A light beam across a soccer robot's ball recess tells when the ball is held. This part hangs under the upper deck and holds the lamp on one side.

Origin at the robot's centre, ball side −x, heights below the deck's underside, in mm:

- Lamp: a barrel 6 across and 13 long, with leads at its back and a 20 degree beam.
- Beam: along y, toward the centre, at x = −66, 13.5 below the deck. The receiver faces it, 116 from the lamp's front.
- Lamp front at y = 58.
- Deck: two 3.4 holes at (−57, 53) and (−50.3, 53), for screws from above.
- A post's flat face stands at x = −70.6; don't touch it.
- The recess wall curves past in front of the lamp, with a port for the beam. Its face on the lamp's side has a radius of 49 about (−105, 20); don't touch it either.
- The lamp must need no aiming and must not slip toward the ball.

Two a year.

The beam is about 40 mm wide when it reaches the receiver (2 x 116 x tan 10°). A holder that points within a few degrees is enough, so a plain print in PLA works with no adjustment.

A foot of 17.4 x 9 x 9 mm lies against the deck, with two 2.3 mm pilots through it for tapping screws. An 8.4 mm neck runs down beside it to a tube 12.5 mm across, centred on the beam.

The lamp slides into a 6.2 mm bore from behind and stops on a shoulder at y = 58. In front of the shoulder the eye narrows to 4.4 mm, so the lamp can't move toward the ball. The barrel stands 4 mm out of the back, where fingers can grip it. The bore is 0.2 mm wider than the barrel, so the lamp is glued in, pushed home against the shoulder; without glue it could slide out backward.

The tube's side is cut flat at x = −70.2, which leaves 0.4 mm to the post, and 0.36 mm between the tube's front corner and the recess wall. The part is printed on the face that meets the deck, so that face comes out flat.

The model, in CadQuery:

```python
"""Right gate holder. A tube that hangs under the upper deck and looks across the recess; a flat lets it stand by the post, and the lamp stops behind its eye. Here z counts up from the floor, and the deck's underside lies at z = 69."""

import cadquery as cq

TAP29_PILOT = 2.3
DECK_T = 1.5
BAY_H = 60
LOWER_Z = 7.5
BAY_Z = LOWER_Z + DECK_T
UPPER_Z = BAY_Z + BAY_H
GATE_SCREWS_X, GATE_SCREW_Y = (-57, -50.3), 53
GATE_X, GATE_Z, GATE_Y, GATE_D = -66, 55.5, (55, 67), 12.5
GATE_FOOT_AT, GATE_FOOT, GATE_NECK_W = (-55.3, 54), (17.4, 9, 9), 8.4
GATE_EYE_D, GATE_HOOD_D, GATE_HOOD_L = 4.4, 6.4, 1.8
MODULE_D = 6
MODULE_Y = 58


def rod(d, y, length):
    """A cylinder on the gate's axis, from y towards +y."""
    return cq.Workplane("XZ", origin=(GATE_X, y, GATE_Z)).circle(d / 2).extrude(-length)


length = GATE_Y[1] - GATE_Y[0]
foot = (
    cq.Workplane("XY", origin=(*GATE_FOOT_AT, UPPER_Z - GATE_FOOT[2]))
    .box(*GATE_FOOT, centered=(True, True, False))
    .edges("|Z")
    .fillet(1.5)
)
neck = cq.Workplane("XY", origin=(GATE_X, sum(GATE_Y) / 2, GATE_Z)).box(
    GATE_NECK_W, length, UPPER_Z - GATE_Z, centered=(True, True, False)
)
flat = cq.Workplane("XY", origin=(GATE_X - GATE_NECK_W / 2 - GATE_D, GATE_Y[0], GATE_Z)).box(
    GATE_D, length, GATE_D, centered=(False, False, True)
)
screws = (
    cq.Workplane("XY", origin=(0, 0, UPPER_Z))
    .pushPoints([(x, GATE_SCREW_Y) for x in GATE_SCREWS_X])
    .circle(TAP29_PILOT / 2)
    .extrude(-GATE_FOOT[2])
)

result = (
    foot.union(neck)
    .union(rod(GATE_D, GATE_Y[0], length))
    .cut(rod(GATE_EYE_D, GATE_Y[0], length))
    .cut(rod(GATE_HOOD_D, GATE_Y[0], GATE_HOOD_L))
    .cut(rod(MODULE_D + 0.2, MODULE_Y, length))
    .cut(flat)
    .cut(screws)
)
```
